Two landing skids on our agricultural drone splay outward and would spread under its weight. A bar ties their legs together, at the front and again at the rear.

Measure from the bar's middle. The leg axes lie 195.7 mm to either side. Moulded clamps on the legs have round sockets of 20 mm bore, whose floors lie 17.5 mm inside the leg axes. An M4 bolt crosses each socket 38 mm inside the leg axis.

The spreading pull is a few hundred newtons. The worse case is a landing on a stone, which can put 480 N on the middle of the bar. It gets wet with spray and is hosed down. We need 60,000 a year.

The stone decides this part, not the pull. Between the bolts, 315 mm apart, 480 N gives 38 N·m. A 20 mm tube with a 1.5 mm wall has a section modulus of 375 mm³, so it sees 101 MPa, against about 240 at yield for 6061-T6. A solid bar would weigh more than three times as much for strength that is not needed.

The bar stays straight, so it is drawn tube, sawn to 355.4 mm. That leaves 0.5 mm at each socket floor, and the clamps can close on the legs without the bar holding them apart. One 4.5 mm hole at each end, 157.7 mm from the middle, takes the M4 bolt. Anodising protects it inside and out.

The model, in build123d:

```python
"""Crossbar."""

import math
from build123d import *

CUT = Mode.SUBTRACT
UP = (0, 0, 1)
SIDES = (1, -1)
CLEAR = {3: 3.4, 4: 4.5, 5: 5.5, 6: 6.6, 8: 8.5}  # clearance holes
BEAM_X = 160
BEAM_Z = (515, 570)
REAR_Z = (541, 630)
DECK = 3.5
REAR_LEG_Y = -343
FRONT_LEG_Y = 186
LEG_WALL = 1.5
LEG_SPLAY = 6.6
LEG_LEAN = 16
KNEE_Z, SHIN_LEAN = 280, 33  # the legs flare fore and aft, so that the skids reach past the centre of mass whichever arms are folded
BAR_D = 20
BAR_Z = 203
BAR_START = 18
BAR_BOLT = 38


def rect(x0, x1, y0, y1):
    return [(x0, y0), (x1, y0), (x1, y1), (x0, y1)]


def slope(angle):
    return math.tan(math.radians(angle))


def each_side(value, points):
    return value if isinstance(value, list) else [value] * len(points)


def corners(points, radius=0, inset=0):
    """The corners (x, y[, radius]) of an outline whose sides are drawn in by inset: start, middle, end and signed radius of each rounding."""
    spots, insets, out = [Vector(*p[:2]) for p in points], each_side(inset, points), []
    hand = math.copysign(1, sum(a.cross(b).Z for a, b in zip(spots, spots[1:] + spots[:1])))
    for k, spot in enumerate(spots):
        a, b = (spot - spots[k - 1]).normalized(), (spots[(k + 1) % len(spots)] - spot).normalized()
        turn, r = a.cross(b).Z, points[k][2] if len(points[k]) > 2 else radius
        spot = spot + (b * insets[k - 1] - a * insets[k]) * (hand / turn)
        r = r and max(r - math.copysign(1, turn * hand) * min(insets), r / 3)
        half = math.acos(a.dot(b)) / 2
        out.append((spot - a * (r * math.tan(half)), spot + (b - a).normalized() * (r / math.cos(half) - r), spot + b * (r * math.tan(half)), math.copysign(r, turn)))
    return out


def sketch(points, radius=0, inset=0, plane=Plane.XY):
    """A face of straight sides and rounded corners."""
    bends = corners(points, radius, inset)
    edges = []
    for (start, middle, end, r), following in zip(bends, bends[1:] + bends[:1]):
        edges += [Edge.make_three_point_arc(start, middle, end)] if r else []
        edges.append(Edge.make_line(end, following[0]))
    return plane * Face(Wire(edges))


def turned(profile, at=(0, 0), plane=Plane.XY, mode=Mode.ADD, arc=360):
    """Revolves a profile of (radius, z[, rounding]) about the plane's normal through at."""
    origin = plane.from_local_coords((*at, 0))
    return revolve(sketch(profile, plane=Plane(origin, plane.x_dir, -plane.y_dir)), Axis(origin, plane.z_dir), arc, mode=mode)


def bosses(spots, d, z0, z1, draft=0, plane=Plane.XY, mode=Mode.ADD):
    """Round bosses from z0, d across where they end at z1."""
    boss = turned([(0, z0), (d / 2 + slope(draft) * abs(z1 - z0), z0), (d / 2, z1), (0, z1)], mode=Mode.PRIVATE)
    add([plane * Pos(*spot) * boss for spot in spots], mode=mode)


def holes(spots, d, z0, z1, draft=0, plane=Plane.XY):
    """Holes from their mouth at z0, d across at z1."""
    bosses(spots, d, z0, z1, draft, plane, CUT)


def point(place, x=0, y=0, z=0):
    return (place * Pos(x, y, z)).position


def way(place, x=0, y=0, z=0):
    return (point(place, x, y, z) - place.position).normalized()


class Leg:
    """One leg of a landing hoop: its top and its knee, the way up to each, its socket and its tee."""

    def __init__(self, side, end):
        y, z = (FRONT_LEG_Y, BEAM_Z[0] - DECK) if end > 0 else (REAR_LEG_Y, REAR_Z[0])
        self.top = Vector(side * (BEAM_X - slope(LEG_SPLAY) * (z - BEAM_Z[0] + DECK)), y, z)
        self.up, self.shin = (way(Rot(0, -side * LEG_SPLAY, 0) * Rot(end * lean, 0, 0), z=1) for lean in (LEG_LEAN, SHIN_LEAN))
        self.knee = self.top + self.up * ((KNEE_Z - z) / self.up.Z)
        self.socket = Plane(self.top, Vector(UP).cross(self.up), self.up).location
        inward = Vector(-side, 0, 0) + self.shin * (side * self.shin.X)
        self.tee = Plane(self.at(BAR_Z), inward, inward.cross(self.shin)).location

    def at(self, z):
        return self.knee + self.shin * ((z - KNEE_Z) / self.shin.Z)


LEGS = [Leg(side, end) for side in SIDES for end in (-1, 1)]
BAR_HALF = LEGS[0].at(BAR_Z).X

with BuildPart() as bar:
    turned(rect(BAR_D / 2 - LEG_WALL, BAR_D / 2, BAR_START - BAR_HALF, BAR_HALF - BAR_START), plane=Plane.YZ)
    holes([(s * (BAR_HALF - BAR_BOLT), 0) for s in SIDES], CLEAR[4], -BAR_D, BAR_D)

result = bar.part
```
